Deck crew need a removable plug that arms an underwater vehicle's drives. With it out, they must stay dead. A magnetic reed switch does the sensing; it lies sideways under the tail's skin, with the top of its case 36.5 mm below the plug's seat. One pole of a 5 x 5 mm round magnet has to come within 2 mm of that case, on the plug's axis.

The seat has a stainless M10 thread 13 mm long, starting at the surface, with free space beneath. An 8 x 16 x 1 mm rubber washer goes under the head and squeezes to 0.8 mm. The crew turn the plug with a coin, in gloves, at sea. It must not work loose at 3 m/s. We need 30 a year.

The body has to be non-magnetic and must not seize in a stainless thread after weeks in salt water. PVC does both, and it turns quickly from black rod at this volume.

The shank reaches 36 mm below the head. With the washer squeezed to 0.8 mm, the tip lies 35.2 mm under the seat, 1.3 mm from the switch's case. The magnet is bonded flush into a 5.1 mm pocket, 5 mm deep, in the tip. The shank there is 8 mm across, so it passes through the M10 thread and leaves 1.45 mm of wall round the magnet.

Only 10 mm of the shank is threaded, all of it inside the seat's thread. An 8 mm neck under the head keeps the washer centred, and the washer's spring holds the plug against vibration.

The head is 17 mm across and 5 mm high, with a chamfered edge, so it covers the washer and snags little. A slot 3 mm wide and 3 mm deep takes a coin.

CAD program (build123d, mm):

```python
"""Key. Its magnet closes the reed switch under it; the rubber washer on its neck keeps it from working loose.
The origin is on the axis at the head's underside, 0.8 mm above the seat when the washer is squeezed; Z points up, out of the seat."""

import math
from build123d import *

FAR = 400


def outline(points):
    """A closed face through (a, b) points; (a, b, r) is reached by an arc of radius r, clockwise if r is positive."""
    edges = []
    for start, end in zip(points, [*points[1:], points[0][:2]]):
        a, b = Vector(*start[:2]), Vector(*end[:2])
        if a == b:
            continue
        if len(end) == 2:
            edges.append(Edge.make_line(a, b))
        else:
            rise = abs(end[2]) - math.sqrt(end[2] ** 2 - (b - a).length ** 2 / 4)
            left = Vector(0, 0, 1).cross(b - a).normalized()
            edges.append(Edge.make_three_point_arc(a, (a + b) / 2 + left * math.copysign(rise, end[2]), b))
    return Face(Wire(edges))


def turned(points, axis=Axis.Z):
    """A body of revolution from its half section (radius, place along the axis)."""
    with BuildPart() as body:
        with BuildSketch(Plane.XZ if axis == Axis.Z else Plane.XY):
            add(outline(points))
        revolve(axis=axis)
    return body.part


HANGING = (Align.CENTER, Align.CENTER, Align.MAX)
KEY_LEN = 36
MAGNET_H = 5
MAGNET_SEAT_D = 5.1
COIN_SLOT = 3  # wide and deep
KEY_OUTSIDE = [(4, -KEY_LEN), (4, -14), (5, -13), (5, -3), (4, -3), (4, 0), (8.5, 0), (8.5, 4), (7.5, 5)]  # M10

top = KEY_OUTSIDE[-1][1]
with BuildPart() as key:
    add(turned([(0, MAGNET_H - KEY_LEN), (MAGNET_SEAT_D / 2, MAGNET_H - KEY_LEN), (MAGNET_SEAT_D / 2, -KEY_LEN), *KEY_OUTSIDE, (0, top)]))
    with Locations((0, 0, top)):
        Box(FAR, COIN_SLOT, COIN_SLOT, align=HANGING, mode=Mode.SUBTRACT)

result = key.part
```
